Inside a breaker, this part turns with the test button and pushes the trip bar. It must also bring the button back when the screwdriver is taken away.

Datum: the button's axis. "Inboard" is toward the breaker's middle, "up" toward the trip bar.

- The button drives it through a 4.2 square stem, 3 long, with up to 0.3 N m.
- The trip bar's finger spans 14.2 to 19.2 inboard, and its face is 7.4 up. The bar turns about an axis 30 behind the lever. It releases after about 4°, or 2.1 at the finger.
- Two fixed stop pins, 4 across, stand 11 inboard and 4 down, and 9.5 inboard and 6.9 up. They should allow 16°.
- A fixed post faces inboard at 2.15 outboard, from 46 to 49 up. The return force can bear on it.
- The case wall is 4.8 outboard.
- Live parts are near: 480 V, 40 °C air.
- Yearly need: 60,000.

Pushing and returning can share one flat piece, injection moulded in polycarbonate: it insulates, and a thin strip of it bends far enough to be the spring. That saves a separate spring at the bench.

- **Stiff arm, 4 wide and 3 thick:** the stop takes 300 / 11 = 27 N, which bends the arm at the hub to about 27 x 7.5 / 8 = 25 MPa.
- **Nose:** it reaches 6.4 up and so rests 1.0 clear of the finger. Over 16° it advances about 4.8, so it pushes the finger 3.8 where 2.1 releases the bar.
- **Spring leaf, 1.1 thick, reaching 50 up:** it is fitted 0.4 bent against the post, so the lever rests on its first stop. A full turn bends it about 13, a strain of 3 x 1.1 x 13 / (2 x 42.5²) = 1.2 %. Late in the turn its middle also touches the case wall, which adds to this, so the leaf's life is to be tested.
- **Square hole 4.3** in an 8 hub, for the stem.

The part in build123d (millimetres):

```python
"""Test lever."""

from build123d import *

CUT = Mode.SUBTRACT
STEM = 4.2
LEVER_T = 3
HUB_D, LEVER_ARM, LEVER_W, LEVER_NOSE, LEAF_L, LEAF_T, LEAF_X = 8, 18.2, 4, 6.4, 50, 1.1, 2

with BuildPart() as lever:
    with BuildSketch():
        Circle(HUB_D / 2)
        SlotCenterPoint((-LEVER_ARM / 2, 0), (0, 0), LEVER_W)
        SlotCenterPoint((-LEVER_ARM, (LEVER_NOSE - LEVER_W / 2) / 2), (-LEVER_ARM, 0), LEVER_W)
        with Locations((LEAF_X, LEAF_L / 2)):
            Rectangle(LEAF_T, LEAF_L)
        RectangleRounded(STEM + 0.1, STEM + 0.1, 0.4, mode=CUT)
    extrude(amount=LEVER_T)

result = lever.part
```
